A toy robot lifts its arm with a small motor, and the first gear stage is a worm. With the motor off, the arm must stay where it is.

Measure from the motor's front face. Its 2 mm knurled shaft stands out 9.4 mm, and a rib of the gearbox takes up the first 1.5 mm. The gearbox's wall is 19.5 mm away. The nylon worm wheel has 40 teeth of module 0.5; its axis crosses 10.4 mm ahead of the face and 13.05 mm to the side.

The motor runs at 9,000 rpm. A clutch at the shoulder slips at 0.25 N m, and 14.3:1 of gearing lies between it and the wheel. Grease is put in once. We build 100,000 a year.

To hold the arm, the worm must not be driven backwards. A single thread on a 6 mm pitch diameter climbs at only 4.8 degrees. Greased plastic has a friction angle of about 8, so the worm locks. The price is that most of the motor's torque is lost in it.

The clutch limits the load: 250 / 14.3 = 17.5 N mm at the wheel, or 1.75 N on its 10 mm pitch radius. An acetal thread carries that easily, and acetal runs quietly on nylon.

The worm starts 2.5 mm from the motor and is 13 mm long, so the wheel meets it near its middle. Its ends taper, to keep thin slivers of thread out of the mesh.

The bore is 1.95 mm, a press fit on the knurled shaft, with a lead-in at its mouth. After 6.9 mm it steps down, and the shaft stops there. The mould parts along the axis, and a side core forms the bore.

The part in FreeCAD (millimetres):

```python
"""Worm. Its axis is z, which points away from the motor; z = 0 is the bore's mouth, 2.5 mm ahead of the motor's front face."""

import math
import FreeCAD as App
import Part
from FreeCAD import Vector

DRAFT = 1.0  # degrees
LEAD_IN = 0.3  # at the mouths of bores
MOTOR_SHAFT = 9.4
MOTOR_BORE = 1.95
WORM_MODULE = 0.5
WORM_D = 6
WORM_LENGTH = 13
WORM_START = 2.5


def slope(degrees):
    return math.tan(math.radians(degrees))


lead, pitch_r = math.pi * WORM_MODULE, WORM_D / 2
tip, root = pitch_r + WORM_MODULE, pitch_r - 1.25 * WORM_MODULE


def gap(radius):
    return lead / 4 + 0.02 + (radius - pitch_r) * slope(20)


groove = Part.makePolygon([
    Vector(root, 0, -gap(root)),
    Vector(tip + 0.1, 0, -gap(tip + 0.1)),
    Vector(tip + 0.1, 0, gap(tip + 0.1)),
    Vector(root, 0, gap(root)),
    Vector(root, 0, -gap(root)),
])
helix = Part.Wire(Part.makeHelix(lead, lead, pitch_r).Edges)
sweep = Part.BRepOffsetAPI.MakePipeShell(helix)
sweep.setBiNormalMode(Vector(0, 0, 1))  # keeps the groove's profile upright
sweep.add(groove)
sweep.build()
sweep.makeSolid()
one_turn = sweep.shape()

profile = Part.makePolygon([
    Vector(0, 0, 0),
    Vector(root - 0.1, 0, 0),
    Vector(root - 0.1, 0, 1.5),
    Vector(tip, 0, 2.8),
    Vector(tip, 0, WORM_LENGTH - 1.3),
    Vector(root - 0.1, 0, WORM_LENGTH - 0.3),
    Vector(0, 0, WORM_LENGTH),
    Vector(0, 0, 0),
])
part = Part.Face(profile).revolve(Vector(0, 0, 0), Vector(0, 0, 1), 360)
for k in range(math.ceil(WORM_LENGTH / lead) + 1):
    part = part.cut(one_turn.translated(Vector(0, 0, k * lead)))

# the shaft stops on the step
shaft_bore = Part.makeCylinder(MOTOR_BORE / 2, MOTOR_SHAFT - WORM_START + 1, Vector(0, 0, -1))
core_length = WORM_LENGTH - 3
core_bore = Part.makeCone(0.7, 0.7 - core_length * slope(DRAFT), core_length, Vector(0, 0, 1))

# The chamfer at the mouth of the bore
mouth_r = (MOTOR_BORE - LEAD_IN / 2) / 2 + LEAD_IN
lead_in = Part.makeCone(mouth_r + 0.1, mouth_r - LEAD_IN - 0.1, LEAD_IN + 0.2, Vector(0, 0, -0.1))

for tool in (shaft_bore, core_bore, lead_in):
    part = part.cut(tool)

result = part
Part.show(result)
```
